- Body of a control box on a hand-guided gripper. It holds four air push buttons and their tubes.
- Datum: the middle of its back; x across, y up. The back bolts to a plate with four M8 at x ±42, y ±75.
- The buttons sit in a removable lid at (−40, 60), (40, 60), (40, 0) and (40, −60). The valve behind each is 30 wide, 36 high and 50 mm deep with its fittings, and comes out with the lid. The 4 mm tubes need about 60 mm behind the valves to bend.
- Tube openings, each with a rubber grommet: 18 mm holes in the back at (0, −30) and (−55, −118), and a 12 mm hole in the left side, 10 mm above the middle and 60 mm out from the back.
- Separate flat pieces close top and bottom.
- Room: 180 × 300 × 140 mm. Light, for indoor use. 150 a year.

Back, two sides and two front lips come from one laser-cut blank with four bends, so only the flat end pieces need welding. Aluminium 5052-H32 in 1.5 mm sheet bends to a 1.5 mm inside radius, welds well and keeps the gripper light.

Depth follows from the valves: 50 mm for them and about 70 mm for the tubes gives 122 mm. At 160 mm wide with 22 mm lips, the front opening is 116 mm. The valves span 110 mm, so they pass with 3 mm to spare on each side when the lid comes off. The height is 282 mm.

The lips carry the lid. Each has two 6.4 mm holes for M5 clinch nuts, since 1.5 mm sheet is too thin for a useful thread. The holes lie 12 mm in from the side, near the middle of the lip. The back has four 9 mm holes for the M8 screws.

The part in CadQuery (millimetres):

```python
"""Button box shell."""

import cadquery as cq

CLEAR = {4: 4.5, 5: 5.5, 6: 6.6, 8: 9, 10: 11, 12: 13.5, 16: 18}
BUTTON_STUDS = [(x, y) for x in (-42, 42) for y in (-75, 75)]
SLEEVE_IN = (0, -30)
SIDE_SLEEVE_AT = (-55, -118)
SHEET, BEND_R, LIP, LID_INSET, CLINCH_HOLE = 1.5, 1.5, 22, 12, 6.4
BUTTON_BOX = dict(w=160, h=282, d=122, lid_rows=(-115, 115))
HOSE = 12
PILOT = 6
GROMMET_WALL = 3
BUTTON_SIDE_HOLE = (10, 60)


def grommet_hole(hose):
    return hose + 2 * GROMMET_WALL


def lid_holes(w, lid_rows):
    return [(side * (w / 2 - LID_INSET), y) for side in (-1, 1) for y in lid_rows]


def shell(w, h, d, lid_rows, back, left=(), right=()):
    """Back, sides and lips from one blank. Holes are (x, y, d) in the back and (y, z, d) in a side."""
    inside = (
        cq.Workplane("XY", origin=(0, 0, SHEET))
        .box(w - 2 * SHEET, h, d - 2 * SHEET, centered=(True, True, False))
        .edges("|Y").fillet(BEND_R)
    )
    mouth = cq.Workplane("XY", origin=(0, 0, d)).box(w - 2 * LIP, h, 4 * SHEET)
    box = (
        cq.Workplane("XY")
        .box(w, h, d, centered=(True, True, False))
        .edges("|Y").fillet(BEND_R + SHEET)
        .cut(inside)
        .cut(mouth)
    )
    box = box.cut(
        cq.Workplane("XY", origin=(0, 0, d))
        .pushPoints(lid_holes(w, lid_rows))
        .circle(CLINCH_HOLE / 2)
        .extrude(-SHEET)
    )
    for x, y, hole_d in back:
        box = box.cut(cq.Workplane("XY").center(x, y).circle(hole_d / 2).extrude(SHEET))
    for side, openings in ((-1, left), (1, right)):
        for y, z, hole_d in openings:
            box = box.cut(
                cq.Workplane("YZ", origin=(side * w / 2, y, z))
                .circle(hole_d / 2)
                .extrude(-side * SHEET)
            )
    return box


BUTTON_BOX_OPENINGS = dict(back=[*[(x, y, CLEAR[8]) for x, y in BUTTON_STUDS], *[(*hole, grommet_hole(HOSE)) for hole in (SLEEVE_IN, SIDE_SLEEVE_AT)]],
                           left=[(*BUTTON_SIDE_HOLE, grommet_hole(PILOT))])

result = shell(**BUTTON_BOX, **BUTTON_BOX_OPENINGS)
```
